This is the back wall of a robot's base, and it doubles as the connector panel. Datum: the middle of the width, and the base's underside.

It closes two side profiles whose outer faces are 475 apart and which are 100 high. Their M5 threads are at ±219, 28 and 78 up; the central bed's are at ±50, 81 up, and ±52.5, 51 up. When the table crashes into its end buffer, the bed pushes on the plate with 700 N.

Seen with +x on the right from the front of the machine, it carries:
- a 60 mm fan inside at −130, 52 up, M4 on a 50 square, blowing out;
- a mains inlet at +130, 52 up, body 27 x 31, two M3 40 apart;
- an M16 x 1.5 socket at −190, 52 up;
- two 12 mm fuse holders at +82, 42 and 72 up;
- M4 screws into the deck sheets at −79 and +189, 85 up;
- an M4 earth point inside at +195, 30 up.

Fitters take it off to reach the electrics. We build 400 a year.

One 8 mm plate can be both structure and panel. It is 475 x 100 mm of 6061 flat bar, covering the ends of the side profiles, with vents, window and holes milled in one set-up.

Fan air leaves through five upright slots, 42 x 6.5 mm, milled straight into the plate, so no separate grille is needed. They give about 1,320 mm² and are too narrow for a finger.

The 700 N bends the plate between the bed and the sides, 350 N each way. Beside the fan, at x = −110, the slots leave 58 mm of height: 350 × 109/(58 × 8²/6) = 62 MPa. At the fuse holes it is about the same, well below the 275 MPa at which 6061-T6 yields.

Eight millimetres also holds full threads for fan, inlet, socket and earth screw, so the fitters have no loose nuts for these. The inlet's window is 28 x 32 mm. Bed, sides and decks are held by screws from behind, so the plate is undone from one side.

The model, in CadQuery:

```python
"""Rear plate."""

import cadquery as cq

BOTH = (1, -1)
CLEAR = {3: 3.4, 4: 4.5, 5: 5.5, 6: 6.6}
HALF_W = 237.5
BASE_H = 100
FOOT_H = 20
SIDE_W = 25
SIDE_PORTS = [(18.5, 28), (18.5, 78)]  # in from the outer face, up from the sole
DECK_GROOVE = 3.5
DECK_PLAY = 0.2
DECK_TAB, DECK_SCREW_Z = (55, 20, 22), 105  # the earthing tab: off the deck's middle, width, drop
PLATE_T = 8  # cross plates and the beds of the three axes
REAR_BOND = (195, 30)
FAN_X, FAN_HOLES, INLET_X, INLET_HOLES, REAR_Z = -130, 50, 130, 40, 52
FEED_SOCKET_X, FEED_SOCKET_M, FUSE_X, FUSE_Z, FUSE_D = -190, 16, 82, {"Drive fuse": 42, "Control fuse": 72}, 12
BED_Z = 106
BED_OUT = 55.5
BED_PORTS = [(s * v, n) for s in BOTH for v, n in ((50, -5), (52.5, -35))]


def mid(span):
    return (span[0] + span[1]) / 2


def cross_bolts():
    """Where a cross plate is screwed to the side profiles and the Y bed."""
    return [(s * (HALF_W - x), z) for s in BOTH for x, z in SIDE_PORTS] + [(v, BED_Z - FOOT_H + n) for v, n in BED_PORTS]


DECK_X = (BED_OUT - DECK_GROOVE + DECK_PLAY, HALF_W - SIDE_W + DECK_GROOVE - DECK_PLAY)


def deck_screws():
    return [(s * mid(DECK_X) + DECK_TAB[0], DECK_SCREW_Z - FOOT_H) for s in BOTH]


# IEC C14 inlet with fuse
inlet = (
    cq.Workplane("XZ")
    .center(INLET_X, REAR_Z)
    .rect(28, 32)
    .extrude(-PLATE_T)
    .edges("|Y")
    .fillet(3)
)

result = (
    cq.Workplane("XZ")
    .rect(2 * HALF_W, BASE_H, centered=(True, False))
    .extrude(-PLATE_T)
    .pushPoints([(FAN_X + k * 10, REAR_Z) for k in range(-2, 3)])
    .slot2D(42, 6.5, 90)
    .cutBlind(-PLATE_T)
    .cut(inlet)
    .pushPoints(cross_bolts())
    .hole(CLEAR[5])
    .pushPoints([(FAN_X + i * FAN_HOLES / 2, REAR_Z + j * FAN_HOLES / 2) for i in BOTH for j in BOTH])
    .hole(4)  # M4
    .pushPoints([(INLET_X + s * INLET_HOLES / 2, REAR_Z) for s in BOTH])
    .hole(3)  # M3
    .pushPoints([(FEED_SOCKET_X, REAR_Z)])
    .hole(FEED_SOCKET_M)
    .pushPoints([(FUSE_X, z) for z in FUSE_Z.values()])
    .hole(FUSE_D + 0.3)
    .pushPoints(deck_screws())
    .hole(CLEAR[4])
    .pushPoints([REAR_BOND])
    .hole(4)  # M4
)
```
